This part closes each end of a linear axis's head, where a thin steel cover strip runs out along the moving beam. It carries a felt wiper and a deflector that presses the strip down, and it keeps the head's cover from lifting. It comes off for service.

Heights are from the beam's top, widths from its middle, depths from the slide's end face:

- Slide: end face 96 mm wide, open over the middle 64; M3 threads at ±40, height 15.
- Cover: a tongue 65 mm wide stands out 4 mm, at heights 21.5 to 22.7.
- Wiper: felt, 62 mm wide and 5 thick, from the strip up to 21.3, with 5 mm holes at ±16.5, height 13.5.
- Deflector: its back lies on the end-face plane; two pegs, 3.3 mm across corners and 4 long, stand out in line with those holes. The strip lifts it with about 6 N.

Stay below height 25, where the customer's plate lies, and within 28 mm of depth, where the beam's end cap stops. Cardboard scraps, -10 to 60 °C; 2,000 a year.

Loads are small, but the part must hold three neighbours in place, so I put all the holding features into one moulding. At 2,000 a year that repays a mould. PC-ABS is tough enough for knocks from scraps and stays stiff at 60 °C.

It is a shell 91 mm wide, 20.5 high and 7 deep, open toward the slide, so a plain two-plate mould forms it. The front wall is 1.6 mm and the side walls 1.2, with 1.5° of draft. The bottom is open over the middle 63 mm, where the felt comes out onto the strip.

Two 5 mm bosses locate the felt, and their 3 mm holes grip the deflector's pegs, so neither needs a screw. The top wall passes 0.1 mm over the tip of the cover's tongue and holds it down. The M3 heads sit in recesses 5.4 mm deep, below the front face, and clamp 1.6 mm of plastic against the slide. The top edge ends 0.5 mm under the customer's plate.

CAD program (CadQuery, mm):

```python
"""End piece. A shell that is open toward the slide's end face, x = 0.

y is counted from the beam's middle, and z from the beam's underside, 92 mm below its top.
"""

import math
import cadquery as cq

CLEARANCE = {3: 3.4, 5: 5.5, 6: 6.6, 8: 9}
MOULDED_R, ROOT_R = 0.6, 0.4  # inside corners of mouldings, and the roots of their bosses
PROFILE_H = 92
SLIDE_TOP = 117
TROUGH_W = 63
COVER_TOP = SLIDE_TOP - 0.5  # cover and end pieces stay under the mounting face
END_T, END_W, END_Z, END_R, END_RECESS_D, END_NOTCH = 7, 91, 96, 2.5, 7, 4
END_WALL = 1.6
END_SIDE_WALL = 1.2
END_BOSS_WALL = 1
END_DRAFT = 1.5
PIN_DRAFT = 0.6
END_SCREW_Y = 40
END_SCREW_Z = 107
END_SCREW_GRIP = 1.6
PEG_Y = 16.5
PEG_Z = 105.5
PEG_D = 3
PEG_BOSS_D = 5
SIDES = (-1, 1)


def cones(points, r0, r1, depth):
    """Cones along x at the points, from radius r0 at x = 0 to r1 at the depth."""
    cone = cq.Solid.makeCone(r0, r1, depth)
    return cq.Workplane("YZ").pushPoints(points).eachpoint(lambda loc: cone.moved(loc), True)


def cored(points, d, depth):
    """Moulded holes that narrow from d at their mouths."""
    return cones(points, d / 2, d / 2 - depth * math.tan(math.radians(PIN_DRAFT)), depth)


def hollow_out(outline, x, depth):
    """The room that an outline sinks into a moulding along x, with draft and a rounded floor."""
    inset = abs(depth) * math.tan(math.radians(END_DRAFT))
    floor = outline(inset).moved(cq.Location(cq.Vector(0, 0, depth)))
    return (
        cq.Workplane("YZ", origin=(x, 0, 0))
        .placeSketch(outline(0), floor)
        .loft()
        .faces(">X" if depth > 0 else "<X")
        .edges()
        .fillet(MOULDED_R)
    )


END_SCREWS = [(side * END_SCREW_Y, END_SCREW_Z) for side in SIDES]
PEGS = [(side * PEG_Y, PEG_Z) for side in SIDES]

hollow, low, high = END_T - END_WALL, END_Z + END_WALL, COVER_TOP - END_WALL


def room(inset):
    """Outline of the inside, around the screw bosses."""
    return (
        cq.Sketch()
        .push([(0, (low + high) / 2)])
        .rect(END_W - 2 * (END_SIDE_WALL + inset), high - low - 2 * inset)
        .reset()
        .push(END_SCREWS)
        .circle(END_RECESS_D / 2 + END_BOSS_WALL + inset, mode="s")
        .reset()
        .clean()
        .vertices()
        .fillet(2 * ROOT_R - inset)
        .reset()
        .push([(0, (PROFILE_H + high) / 2)])  # the wiper comes out below
        .rect(TROUGH_W - 2 * inset, high - PROFILE_H - 2 * inset)
        .reset()
        .clean()
    )


def recess(inset):
    """Outline of the recess for a screw; it opens to its side."""
    return (
        cq.Sketch()
        .push([(END_SCREW_Y, END_SCREW_Z)])
        .circle(END_RECESS_D / 2 - inset)
        .reset()
        .push([(END_SCREW_Y + END_RECESS_D / 2, END_SCREW_Z)])
        .rect(END_RECESS_D, END_NOTCH - 2 * inset)
        .reset()
        .clean()
        .vertices("<X")
        .fillet(END_R + inset)
        .reset()
    )


end = (
    cq.Workplane("YZ")
    .center(0, (END_Z + COVER_TOP) / 2)
    .rect(END_W, COVER_TOP - END_Z)
    .extrude(END_T, taper=END_DRAFT)
    .faces(">X")
    .edges("not <Z")
    .fillet(END_R)
)
end = end.cut(hollow_out(room, 0, hollow))

screw_recess = hollow_out(recess, END_T, END_SCREW_GRIP - END_T)
end = end.cut(screw_recess).cut(screw_recess.mirror("XZ"))
end = end.cut(cored(END_SCREWS, CLEARANCE[3], END_T))

# bosses for the deflector's pegs
end = end.union(cones(PEGS, PEG_BOSS_D / 2 - 0.1, PEG_BOSS_D / 2, hollow))
end = end.cut(cored(PEGS, PEG_D, hollow))
end = (
    end.edges("%CIRCLE")
    .filter(lambda edge: edge.IsClosed())
    .edges(">X")
    .fillet(ROOT_R)
)

result = end
```
